Red rims frame the lit eyes of a reception robot; this one goes round its left eye, 50 a year. It is fixed in an upright oval opening of 55.2 × 74.2 mm in the 2.4 mm thick face shell, centred 47 mm left of the middle, 112 mm ahead of the nod axis and 62 mm above it, and turned 12 degrees outward; the shell's curved outside is supplied as CAD data. From behind it receives a translucent oval plate of 46.8 × 65.8 mm, with its front 7 mm behind the opening's centre and a 42.6 × 61.6 mm step that stands 3 mm further forward, and no light may leak round that plate.

The front of the ring has to follow the face, which curves away to one side, so left and right differ and each would need its own mould. At 50 a year I print it in resin, which keeps the thin edges crisp, and paint it red. The paint also blocks the light.

The outside is 55 × 74 mm, which leaves 0.1 mm for glue in the opening. The front stands 1.2 mm proud of the face, so the rim reads as a separate part. With straight sides alone nothing in the opening would stop the ring, and the plate could set at the wrong depth with it. So the proud part has a lip that reaches 1 mm further out all round, to 57 × 76 mm, and its back follows the face. The ring goes in from the front until the lip lies on the face, 0.9 mm beyond the opening's edge, and is pressed there while the glue sets.

Without its lip the rim is 6 mm wide in front and 4 mm behind. The 2 mm ledge between them, 7 mm back, is the seat of the translucent plate: it sets the depth and overlaps the plate's edge, so light can't pass round it. The ring runs back to 15 mm, which leaves room for a bead of glue behind the face shell.

The part in CadQuery (millimetres):

```python
"""Eye ring left."""

import math
import cadquery as cq

LEFT = 1
HEAD_ROWS = ((-35, 46, -54, 46, 2.2), (-27, 64, -77, 63, 2.4), (-12, 80, -95, 82, 2.7), (5, 90, -105, 96, 3), (30, 95, -114, 106, 3.1), (65, 96, -117, 110, 3.2), (100, 93, -116, 108, 3.2),
             (130, 84, -115, 98, 3.2), (150, 72, -111, 84, 3.1), (165, 59, -96, 68, 2.9), (176, 50, -72, 52, 2.8), (182, 40, -48, 36, 2.8))
EYE_AT = (47, -112, 62)
EYE_W = 55
EYE_H = 74
EYE_RIM = 6
EYE_SPLAY = 12


def graded(rows, count):
    """Rows at even steps, on curves that pass through the given ones and never overshoot them."""
    steps = [math.hypot(b[0] - a[0], max(abs(v - u) for u, v in zip(a[1:], b[1:]))) for a, b in zip(rows, rows[1:])]
    rates = [[(v - u) / h for u, v in zip(a, b)] for a, b, h in zip(rows, rows[1:], steps)]
    slopes = [rates[0], *([2 * p * q / (p + q) if p * q > 0 else 0 for p, q in zip(a, b)] for a, b in zip(rates, rates[1:])), rates[-1]]
    out = []
    for i in range(count):
        s, k = i * sum(steps) / (count - 1), 0
        while k < len(steps) - 1 and s > steps[k]:
            s, k = s - steps[k], k + 1
        t, h = s / steps[k], steps[k]
        out.append([(1 + 2 * t) * (1 - t) ** 2 * a + t * (1 - t) ** 2 * h * p + t * t * (3 - 2 * t) * b + t * t * (t - 1) * h * q
                    for a, b, p, q in zip(rows[k], rows[k + 1], slopes[k], slopes[k + 1])])
    return out


def oval(z, half, front, back, fullness=2.0):
    """Points round a level section, anticlockwise from its back. Fullness 2 is an ellipse, 4 nearly square."""
    ring = []
    for k in range(24):
        c, s = math.cos(math.radians(90 + 15 * k)), math.sin(math.radians(90 + 15 * k))
        r = (abs(c) ** fullness + abs(s) ** fullness) ** (-1 / fullness)
        ring.append(cq.Vector(half * r * c, (front + back) / 2 + (back - front) / 2 * r * s, z))
    return ring


def body(rows, wall=0.0, ends=(-1, -1), count=20):
    """A smooth solid through level sections. With a wall, the room inside; a minus wall grows the solid instead. ends: how far its floor and roof lie inside the first and last row."""
    rings = [oval(*row) for row in graded(rows, count)]
    if wall:
        rooms = []
        for i, ring in enumerate(rings):
            below, above = rings[max(i - 1, 0)], rings[min(i + 1, count - 1)]
            room = []
            for k, point in enumerate(ring):
                along = (ring[(k + 1) % len(ring)] - point).normalized() + (point - ring[k - 1]).normalized()
                inner = point - along.cross(above[k] - below[k]).normalized() * wall
                room.append(cq.Vector(inner.x, inner.y, {0: point.z + ends[0], count - 1: point.z - ends[1]}.get(i, inner.z)))
            rooms.append(room)
        rings = rooms
    lengths = [float(k) for k in range(len(rings[0]) + 1)]
    return cq.Solid.makeLoft([cq.Wire.assembleEdges([cq.Edge.makeSpline(ring, periodic=True, parameters=lengths)]) for ring in rings])


def facing(at, splay=0):
    """A place on the front of a shell: z points out, y up."""
    return (cq.Location(cq.Vector(*at))
            * cq.Location(cq.Vector(0, 0, 0), cq.Vector(0, 0, 1), splay)
            * cq.Location(cq.Vector(0, 0, 0), cq.Vector(1, 0, 0), 90))


def head_form(wall=0.0):
    return cq.Workplane(obj=body(HEAD_ROWS, wall, (wall, wall), count=24))


def eye_place(side):
    return facing((side * EYE_AT[0], *EYE_AT[1:]), side * EYE_SPLAY)


def eye_prism(inset, start, end):
    """The eye's outline, drawn in by inset, between two depths."""
    outline = [(p.x, p.y) for p in oval(0, EYE_W / 2 - inset, inset - EYE_H / 2, EYE_H / 2 - inset, 2.35)]
    return (
        cq.Workplane(cq.Plane(eye_place(LEFT)))
        .workplane(offset=start)
        .spline(outline, periodic=True, makeWire=True)
        .extrude(end - start)
    )


EYE_DEPTH = -7
EYE_LIP = 1  # reaches so far out over the face, and stops the ring in its opening


def make_eye_ring_left():
    return (
        eye_prism(-EYE_LIP, -15, 15)
        .cut(head_form())  # the lip's back lies on the face
        .union(eye_prism(0, -15, 15))
        .intersect(head_form(-1.2))
        .cut(eye_prism(EYE_RIM, -16, 16))
        .cut(eye_prism(EYE_RIM - 2, -16, EYE_DEPTH))
    )


result = make_eye_ring_left()
```
